A robotic mower drives nose first into its dock and charges through two contacts. Design the mower's half of one contact.

Datum: the underside of a plastic shelf in the nose, on the mower's middle line, in the plane where the contacts touch.

- The dock's sprung contact arrives 19 mm to the side and 13 mm down, and may miss by 10 mm in any direction.
- The recess runs from 5 to 33 mm sideways and 27 mm down, but a lug on its floor, 6.5 to 13.5 mm to the side, leaves 26.15 mm. Its back wall stands 0.76 mm behind the contact plane, and has a slot 10.6 mm wide and 2.4 mm high right under the shelf, centred 19 mm to the side.
- One 4.2 mm screw goes up through the shelf, 19 mm to the side and 17.8 mm behind the contact plane. It also holds the lead's M4 ring terminal, with a spring washer under its head that keeps up the pressure when the plastic creeps.
- 24 V, 3 A, for an hour several times a day.
- Rain, fertiliser, and thousands of dockings.

60,000 pieces a year.

The dock may miss by 10 mm, so the contact face nearly fills the recess: 26 mm wide, and flat from 2 to 26 mm below the shelf. A leg 10 mm wide bends back under the shelf and ends 23.8 mm behind the contact plane, with a 4.6 mm hole at 17.8 mm. One screw then holds plate and terminal together, and no other joint lies between contact and terminal.

Brass conducts well, bends without cracking and doesn't rust. Sheet of 0.76 mm is ample: beside the hole 5.4 x 0.76 = 4.1 mm² remain, so 3 A makes 0.7 A/mm². Nickel plating gives a harder face against rubbing and keeps tarnish off. But ammonia from fertiliser cracks brass that is left under stress, as it is in the bend. So the pieces are stress-relieved after bending, for an hour at 260 °C, and only then plated all over, cut edges included.

The shape is one flat blank with a single bend of 0.8 mm inner radius, which suits a progressive die at this number. The face starts 2 mm below the shelf on both sides of the leg, so only the leg is bent.

The part in build123d (millimetres):

```python
"""Charging plate."""

import functools
import math
from build123d import *

CLEAR = 4.6
PLATE, PLATE_X, PLATE_Y, PLATE_SHEET = 26, 19, -475, 0.76  # charging plates
PLATE_LEG, PLATE_BEND = (10, 23), 0.8
PANEL_SCREWS = [(PLATE_X, -458), (56, -456)]


def outline(corners, z=0.0, grow=0.0):
    """A closed outline at height z through corners (x, y) or (x, y, radius), grown all round by grow."""
    spots = [Vector(c[0], c[1], z) for c in corners]
    sense = math.copysign(1, sum(a.cross(b).Z for a, b in zip(spots, spots[1:] + spots[:1])))
    ends, arcs = [], []
    for k, here in enumerate(spots):
        come, go = (here - spots[k - 1]).normalized(), (spots[(k + 1) % len(spots)] - here).normalized()
        out = Vector(come.Y + go.Y, -come.X - go.X, 0) * (sense / (1 + come.dot(go)))
        here, turn = here + out * grow, math.atan2(come.cross(go).Z, come.dot(go))
        radius = max(corners[k][2] + grow * sense * math.copysign(1, turn), 0.3) if corners[k][2:] and corners[k][2] else 0
        reach = radius * math.tan(abs(turn) / 2)
        ends.append((here - come * reach, here + go * reach))
        arcs.append([Edge.make_tangent_arc(ends[-1][0], come, ends[-1][1])] if radius else [])
    edges = []
    for k, (_, leave) in enumerate(ends):
        arrive = ends[(k + 1) % len(ends)][0]
        edges += arcs[k] + ([Edge.make_line(leave, arrive)] if (arrive - leave).length > 1e-4 else [])
    return Wire(edges)


def oblong(width, length, radius=0.0, x=0.0, y=0.0):
    return [(x + i * width / 2, y + j * length / 2, radius) for i, j in ((-1, -1), (1, -1), (1, 1), (-1, 1))]


def slab(corners, z0, z1, grow=0.0):
    return Solid.extrude(Face(outline(corners, z0, grow)), (0, 0, z1 - z0))


SIDE = Plane.YZ  # outlines (y, z), drawn out along x
FRONT = Plane.XZ  # outlines (x, z), drawn out along -y


@functools.cache
def make_charging_plate():
    """The face stands on y = 0 and looks to -y; its leg runs back under z = 0 to the terminal screw.
    x = 0 is the plate's middle, 19 to the side of the mower's, and the contact plane is y = -0.76.
    PLATE_Y and PANEL_SCREWS count from the middle of the mower's drive axle."""
    t = PLATE_SHEET
    with BuildPart() as plate:
        add(FRONT * slab(oblong(PLATE, PLATE - 2, 2, 0, -PLATE / 2 - 1), 0, t))
        add(SIDE * slab([(-t, -4), (-t, 0, PLATE_BEND + t), (PLATE_LEG[1], 0), (PLATE_LEG[1], -t), (0, -t, PLATE_BEND), (0, -4)], -PLATE_LEG[0] / 2, PLATE_LEG[0] / 2))
        with Locations((0, PANEL_SCREWS[0][1] - PLATE_Y)):
            Hole(CLEAR / 2)
    return plate.part


result = make_charging_plate()
```
